A quadcopter's hollow arms are clamped between two 1.5 mm frame plates, and without support the M3 frame screws would crush them. Please design the support that goes inside, one per screw, 160 a year.

The arm is 20 mm high and 8 mm wide inside, with 5.6 mm holes through its top and bottom walls. The lower plate has a 4.2 mm hole at each screw, the upper plate 3.4 mm. Expect about 500 N of clamp.

During assembly the arm is laid on the lower plate first. It must find its place there by itself, and a screw from below must hold it down before the upper plate is on. Other screws come in from above and go right through.

The support is a 5.5 mm tube, exactly 20 mm between its clamped faces, so the clamp runs through it and can't crush the arm's walls. It fits the arm's holes with 0.1 mm for epoxy. Its shoulder bears on the lower plate between 4.2 and 5.5 mm, which is 9.9 mm², so 500 N gives about 50 MPa, easy for 6061-T6.

A 4 mm spigot drops into the lower plate's hole and places the arm. At 1.2 mm long it stays below the far face of the 1.5 mm plate. An M3 thread runs through the spigot and 8 mm up the tube, so a screw from below holds the arm at once. Above that, the bore is clear. The price is a spigot wall of only 0.5 mm outside the thread.

It is turned from bar: spigot, shoulder and thread in one chucking, then faced to length. Small chamfers lead both ends in.

The model, in OpenSCAD:

```openscad
// Crush tube. Takes a frame screw's clamp through the arm. Its spigot locates the arm on the lower plate, and its thread holds it there before the upper plate is on.

$fn = 96;

M3 = 3;
M3_CLOSE = 3.2;
LEAD_IN = 0.3;
ARM_H = 20;
CRUSH_D = 5.5;
CRUSH_THREAD = 8;
SPIGOT_D = 4;
SPIGOT_L = 1.2;

rotate_extrude()
    polygon([
        // outside, from the spigot up
        [M3 / 2, -SPIGOT_L],
        [SPIGOT_D / 2 - LEAD_IN, -SPIGOT_L],
        [SPIGOT_D / 2, -SPIGOT_L + LEAD_IN],
        [SPIGOT_D / 2, 0],
        [CRUSH_D / 2, 0],
        [CRUSH_D / 2, ARM_H - LEAD_IN],
        [CRUSH_D / 2 - LEAD_IN, ARM_H],
        // bore, from the clearance down to the thread
        [M3_CLOSE / 2, ARM_H],
        [M3_CLOSE / 2, CRUSH_THREAD],
        [M3 / 2, CRUSH_THREAD]
    ]);
```
